A toy gearmotor drives its wheel through a cross-shaped axle, 4.8 mm across with 1.8 mm ribs, which cannot run in a round hole by itself. Please design the bearing piece that goes on it, two per gearmotor.

Distances are from the gearbox's middle. The piece is pushed along the axle until its inner end meets a shoulder at 10.1 mm. The ABS case wall stands from 11.5 to 13 mm, with a 7.6 mm bore split along its middle. The wheel's hub begins at 14.4 mm and should stop against this piece, not rub on the case.

It turns at 133 rpm under about 6 N of radial load, greased once for life. When a child pushes a wheel on, 55 N passes along the axle and must go into the case wall. Yearly need: 200,000.

Acetal runs well on ABS, so the bush turns with the axle and the case needs no bearing of its own. Its journal is 7.4 mm across, 0.2 mm free in the bore. Over the 1.5 mm wall the pressure is 6 / (7.4 x 1.5) = 0.54 MPa, which is light.

A 9 mm collar, 1.2 mm thick, stands inside the case with 0.2 mm of end play. It takes the 55 N of wheel fitting on a ring of about 18 mm², or 3 MPa. The whole bush is 4.3 mm long, so its outer end reaches 14.4 mm and meets the wheel's hub 1.4 mm clear of the case.

The cross bore has 0.06 mm of play on its faces. Four crush ribs, 0.4 mm wide, are 0.09 mm tight across the axle and hold the bush without a precise bore. The injection mould parts at the collar's thrust face, so the journal has no seam.

The model, in build123d:

```python
"""Bush. Plain bearing journal for the output axle; its collar takes the thrust.
z = 0 is the inner end, 10.1 mm from the gearbox's middle, and z runs outward along the axle."""

from build123d import *

TIGHT = 0.09
LEAD_IN = 0.3
CROSS_D, CROSS_RIB = 4.8, 1.8    # toy cross axle standard
CROSS_PLAY = 0.06
CRUSH_W = 0.4
BUSH_D = 7.4
BUSH_FLANGE = 9
BUSH_L = 4.3
BUSH_COLLAR = 1.2


def anticlockwise(points):
    area = sum(a[0] * b[1] - a[1] * b[0] for a, b in zip(points, [*points[1:], points[0]]))
    return list(points) if area > 0 else list(points)[::-1]


def cross(less=0.0):
    """Section of the cross axle, or of a bore for it."""
    with BuildSketch() as section:
        Rectangle(2 * CROSS_D, CROSS_RIB - less)
        Rectangle(CROSS_RIB - less, 2 * CROSS_D)
        Circle((CROSS_D - less) / 2, mode=Mode.INTERSECT)
    return section.sketch


def ribbed_cross():
    """Section of a bore that grips the cross axle, with a crush rib in the end of each groove."""
    bore = cross(-CROSS_PLAY)
    with BuildSketch() as ribs:
        for turn in (0, 90):
            Rectangle(2 * CROSS_D, CRUSH_W, rotation=turn)
        Circle((CROSS_D - TIGHT) / 2, mode=Mode.SUBTRACT)
    with BuildSketch() as section:
        add(bore)
        add(ribs.sketch, mode=Mode.SUBTRACT)
    return section.sketch


def turned(profile):
    """A half section (r, z) to revolve about z."""
    with BuildSketch(Plane.XZ) as section:
        Polygon(*anticlockwise(profile), align=None)
    return section.sketch


r = BUSH_D / 2
with BuildPart() as bush:
    revolve(turned([(0, 0), (BUSH_FLANGE / 2, 0), (BUSH_FLANGE / 2, BUSH_COLLAR), (r, BUSH_COLLAR), (r, BUSH_L - LEAD_IN), (r - LEAD_IN, BUSH_L), (0, BUSH_L)]), Axis.Z)
    extrude(ribbed_cross(), BUSH_L, mode=Mode.SUBTRACT)

result = bush.part
```
